On a robot's plastic deck stands an angle bracket with a belt-drive motor. The belt pulls down in front of the bracket and would press its edge into the deck. Something between them should spread that load. The datum is the line between the two bracket bolts.

- Bolts: M5, 42 mm apart.
- Bracket foot: 52 mm wide, from 5 mm ahead of the bolts to 9 mm behind. Two prongs reach 25 mm behind, and the foot's area is about 700 mm² without its holes.
- Deck: 5 mm acetal, ending 10 mm ahead of the bolts.
- Washers of other deck screws begin 37.5 mm to each side of the middle.
- Belt pull: up to 393 N down, 23.5 mm ahead of the bolts.
- Quantity: 1 a year.

The pull acts ahead of the bolts, so the bracket tips forward and its front edge bears hardest. The shim runs right to the deck's front edge, 5 mm beyond the bracket, to move some of that pressure forward.

It measures 53 × 31 mm. With its holes taken off, it bears on about 1570 mm², twice the bracket's own foot, and stays well clear of the neighbouring washers.

I take 1.5 mm stainless sheet: it is far stiffer than the acetal beneath it and needs no coating. A laser cuts the outline and all holes in one pass. Two 5.5 mm holes take the bolts. Four holes of 3 mm lie in line with them.

The model, in CadQuery:

```python
"""Motor shim. It spreads the bracket's load on the plastic deck. The line between the bolts lies at y = -179, and the front is toward -y."""

import cadquery as cq

RAIL = 20
FRONT_ARCH_Y = -189  # inner face of the upright plate at the robot's front; the deck's front edge lies there
FRONT_CROSS_RAIL_Y = FRONT_ARCH_Y + RAIL / 2
SHIM_T, SHIM_W, SHIM_Y0, SHIM_Y1, SHIM_SPARE_Y, SHIM_SPARE_D = 1.5, 53, -189, -158, (-186, -164), 3
BRACKET_BOLT_X = 21
CLEAR = {3: 3.4, 4: 4.5, 5: 5.5}  # ISO 273, medium


def both(points):
    """The points and their images across x = 0."""
    return [(side * x, y) for x, y in points for side in (-1, 1)]


BRACKET_BOLTS = both([(BRACKET_BOLT_X, FRONT_CROSS_RAIL_Y)])

shim = (
    cq.Workplane("XY")
    .center(0, SHIM_Y0)
    .rect(SHIM_W, SHIM_Y1 - SHIM_Y0, centered=(True, False))
    .extrude(SHIM_T)
    .edges("|Z")
    .fillet(1)
)
shim = shim.cut(cq.Workplane("XY").pushPoints(BRACKET_BOLTS).circle(CLEAR[5] / 2).extrude(SHIM_T))
shim = shim.cut(
    cq.Workplane("XY")
    .pushPoints(both([(BRACKET_BOLT_X, y) for y in SHIM_SPARE_Y]))
    .circle(SHIM_SPARE_D / 2)
    .extrude(SHIM_T)
)

result = shim
```
